- Housing of a transformer tank's hand-worked drain valve. 500 a year.
- Datum: outer face of the tank's socket, z outward along the level valve axis.
- Socket: M27 x 2 from z -4 to -20; counterbore 29 mm, 4 deep, for a 24 x 3 O-ring. A lock nut 13.5 mm thick, 41 across flats, closes it.
- Hose spigot: M18 x 1.5, tail 11 mm, bore 12, on a 22 mm sealing washer. Its axis crosses at z 33 and must point to the tank's front, wherever the thread starts.
- Spindle: 16.9 mm plug with O-ring; 45° cone shutting on the edge of a 14 mm bore at z 23; thread M20 x 1.5; stroke 12. An M4 stop screw enters at z 65.5.
- Cap: M36 x 2, its 41 x 34 seal at z 49, 34 mm inside.
- Oil at -32 to +34 kPa, outdoors.
- Room: z 155, cap included.

The outlet must face the front, but a thread stops at any angle. So the body does not tighten against a shoulder. Its O-ring sits on a plain waist, 24 mm in diameter, and the nut locks the body once it is aimed. The waist is 6 mm wide: 4 for the counterbore plus 2 for one turn of the thread, so every angle can be reached.

Brass C360 turns well and its threads don't rust outdoors. The bar is hexagonal, 41 mm across flats, the same spanner size as the lock nut. One flat, 23.7 mm wide, seats the spigot's 22 mm washer.

The inlet bore is 14 mm, 154 mm² against the spigot's 113, so it does not throttle the flow. Its edge is the valve seat. Beyond it a 17 mm chamber takes the plug and its O-ring, then the M20 thread.

The barrel outside that thread is 28 mm, which leaves a 4 mm wall and fits inside the cap. A radial M4 hole takes the stop screw.

The part in OpenSCAD (millimetres):

```openscad
// Drain body. An adjustable stud end M27 x 2: the O-ring seals anywhere on its waist, so the outlet is turned to the front and then locked by the nut.
// Here z = 0 is the hexagon's inner face, DRAIN_STANDOFF (17 mm) outside the brief's datum: add 17 to get the brief's z.

$fn = 96;
eps = 0.01;

// threads are [d, pitch]
UNDERCUT_W = 3;  // for pitch 2
MOUTH_EDGE = 0.3;
DRAIN_PORT_DEPTH = 4;
DRAIN_THREAD = [27, 2];
DRAIN_SPINDLE_THREAD = [20, 1.5];
DRAIN_CAP_THREAD = [36, 2];
DRAIN_TAIL = 38;
DRAIN_HEX = 32;
DRAIN_NECK = 44;
DRAIN_SEAT = 6;
DRAIN_CHAMBER = 50;
DRAIN_L = 72;
DRAIN_STANDOFF = 17;
DRAIN_WAIST_D = 24;
DRAIN_WAIST_W = 6;
DRAIN_FLATS = 41;
DRAIN_BARREL_D = 28;
DRAIN_BORE = 14;
DRAIN_PLUG_D = 17;
DRAIN_STOP_THREAD = [4, 0.7];  // ISO 261
DRAIN_STOP_Z = 48.5;
OUTLET_THREAD = [18, 1.5];
OUTLET_GRIP = 11.5;
DRAIN_OUTLET_Z = DRAIN_HEX / 2;
DRAIN_WAIST_Z = -DRAIN_STANDOFF - DRAIN_PORT_DEPTH / 2;

function reversed(points) = [for (i = [len(points) - 1 : -1 : 0]) points[i]];

// Corners of a half section, from the undercut at the shoulder to the chamfer at the tip.
function outside_thread(thread, shoulder, tip) =
    let (way = sign(tip - shoulder), r = thread[0] / 2, depth = 0.75 * thread[1], edge = thread[1] / 2,
         neck = shoulder + way * UNDERCUT_W)
    [[r - depth, shoulder], [r - depth, neck], [r, neck], [r, tip - way * edge], [r - edge, tip]];

function core_d(thread) = round((thread[0] - thread[1] + 0.01) * 10) / 10;

// A body of revolution about z from its (r, z) half section.
module turned(profile) {
    rotate_extrude() polygon(profile);
}

module ring(outside, bore, height) {
    difference() {
        cylinder(d = outside, h = height);
        translate([0, 0, -eps]) cylinder(d = bore, h = height + 2 * eps);
    }
}

module hexagon(flats, height) {
    corner = flats * 0.58;
    edge = flats * 0.062;
    intersection() {
        cylinder(r = flats / 2 / cos(30), h = height, $fn = 6);
        turned([[0, 0], [flats * 0.49, 0], [corner, edge], [corner, height - edge], [flats * 0.49, height], [0, height]]);
    }
}

bore = DRAIN_BORE / 2;
plug = DRAIN_PLUG_D / 2;
barrel = DRAIN_BARREL_D / 2;
core = core_d(DRAIN_SPINDLE_THREAD) / 2;
thread = DRAIN_SPINDLE_THREAD[0] / 2;

difference() {
    union() {
        hexagon(DRAIN_FLATS, DRAIN_HEX);
        turned(concat(
            [[0, -DRAIN_TAIL]],
            reversed(outside_thread(DRAIN_THREAD, 0, -DRAIN_TAIL)),
            outside_thread(DRAIN_CAP_THREAD, DRAIN_HEX, DRAIN_NECK),
            [[barrel, DRAIN_NECK], [barrel, DRAIN_L - 1], [barrel - 1, DRAIN_L], [0, DRAIN_L]]
        ));
    }

    // bore, seat, chamber and spindle thread
    turned([
        [0, -DRAIN_TAIL - eps], [bore, -DRAIN_TAIL - eps], [bore, DRAIN_SEAT], [plug, DRAIN_SEAT],
        [plug, DRAIN_CHAMBER - 6], [core, DRAIN_CHAMBER - 3], [core, DRAIN_CHAMBER], [thread, DRAIN_CHAMBER],
        [thread, DRAIN_L - MOUTH_EDGE], [thread + MOUTH_EDGE, DRAIN_L],
        [thread + MOUTH_EDGE, DRAIN_L + eps], [0, DRAIN_L + eps]
    ]);

    // outlet
    translate([0, -DRAIN_FLATS / 2 - eps, DRAIN_OUTLET_Z]) rotate([-90, 0, 0]) {
        cylinder(d = core_d(OUTLET_THREAD), h = DRAIN_FLATS / 2 + eps);
        cylinder(d = OUTLET_THREAD[0], h = OUTLET_GRIP + eps);
    }

    // stop screw
    translate([0, 0, DRAIN_STOP_Z]) rotate([90, 0, 90])
        cylinder(d = DRAIN_STOP_THREAD[0], h = DRAIN_BARREL_D);

    // waist
    translate([0, 0, DRAIN_WAIST_Z - DRAIN_WAIST_W / 2])
        ring(DRAIN_FLATS, DRAIN_WAIST_D, DRAIN_WAIST_W);
}
```
